This part is the common negative conductor in the centre bay of a 52 V drone with two batteries and four arms. Measured from the bay's centre, the battery sockets hang under it at x = ±48 mm on M8 screws. The four arm sockets stand on it 55 mm out on the diagonals. Insulators carry it from below at the same four points, and their M6 studs run up into the sockets. Two insulated positive sockets, 18 mm in diameter, pass down through its level at x = ±16 mm. Signal sockets begin at x = 75 mm. Each battery gives 175 A in hover and up to 700 A for seconds. The bay may collect damp. 300 a year.

Six contact points lie round a middle that must stay open for the positive sockets, so the plate becomes a frame: 116 × 98 mm outside, with a window of 76 × 58. That leaves 13 mm between the copper and each positive socket.

Current from a battery socket splits two ways to the nearest arms. The band is 20 mm wide and 2.28 mm thick, or 45.6 mm². In hover it carries about 88 A, 1.9 A/mm², and at the peak 350 A, 7.7 A/mm², which is acceptable for seconds.

It is flat copper, cut by laser with its six clearance holes, so 300 a year need no tool. Tin keeps the plate and its joints from corroding in the damp.

The part in build123d (millimetres):

```python
"""Minus plate."""

import math
from build123d import *

X = Vector(1, 0, 0)
SIDES = (1, -1)
G1 = 33.25  # ISO 228 G1 pipe thread, not used in this plate
PITCH = {3: 0.5, 4: 0.7, 5: 0.8, 6: 1.0, 8: 1.25, 10: 1.5, G1: 2.309}
CLEAR = {3: 3.4, 4: 4.5, 5: 5.5, 6: 6.6, 8: 8.4}
CORE = {**{d: d - pitch for d, pitch in PITCH.items()}, G1: 30.5}  # tap drills


def rod(at, along, d, length):
    return Solid.make_cylinder(d / 2, length, Plane(Vector(at), z_dir=Vector(along)))


def drilled(table):
    """The room that a table of holes takes; a blind thread has three pitches of core hole under it."""
    rooms = []
    for h in table:
        room = rod(h.at - h.along * 0.3, h.along, h.d, h.depth + (0.3 if "blind" in h.kind else 0.6))
        rooms.append(room.fuse(rod(h.at, h.along, CORE[h.d], h.depth + 3 * PITCH[h.d])) if h.kind == "blind tap" else room)
    return rooms


def polar(radius, angle, z=0):
    return Vector(radius * math.cos(math.radians(angle)), radius * math.sin(math.radians(angle)), z)


ARM_ANGLES = {"front right": -45, "rear right": -135, "rear left": 135, "front left": 45}
SHEET = 2.28
BUS_HALF = (58, 49)
BUS_BAND = 20
SOCKET_R = 55
BUS_POINTS = [polar(SOCKET_R, a) for a in ARM_ANGLES.values()]
MINUS_X = 48


def minus_profile():
    u, v = BUS_HALF
    with BuildSketch() as profile:
        RectangleRounded(2 * u, 2 * v, 18)
        RectangleRounded(2 * (u - BUS_BAND), 2 * (v - BUS_BAND), 10, mode=Mode.SUBTRACT)
        with Locations(*BUS_POINTS):
            Circle(CLEAR[6] / 2, mode=Mode.SUBTRACT)
        with Locations(*(X * s * MINUS_X for s in SIDES)):
            Circle(CLEAR[8] / 2, mode=Mode.SUBTRACT)
    return profile.sketch


profile = minus_profile()
thickness = SHEET
holes = ()
plane = Plane.XY

with BuildPart() as part:
    with BuildSketch(plane):
        add(profile)
    extrude(amount=thickness)
    if holes:
        add(drilled(holes), mode=Mode.SUBTRACT)

result = part.part
```
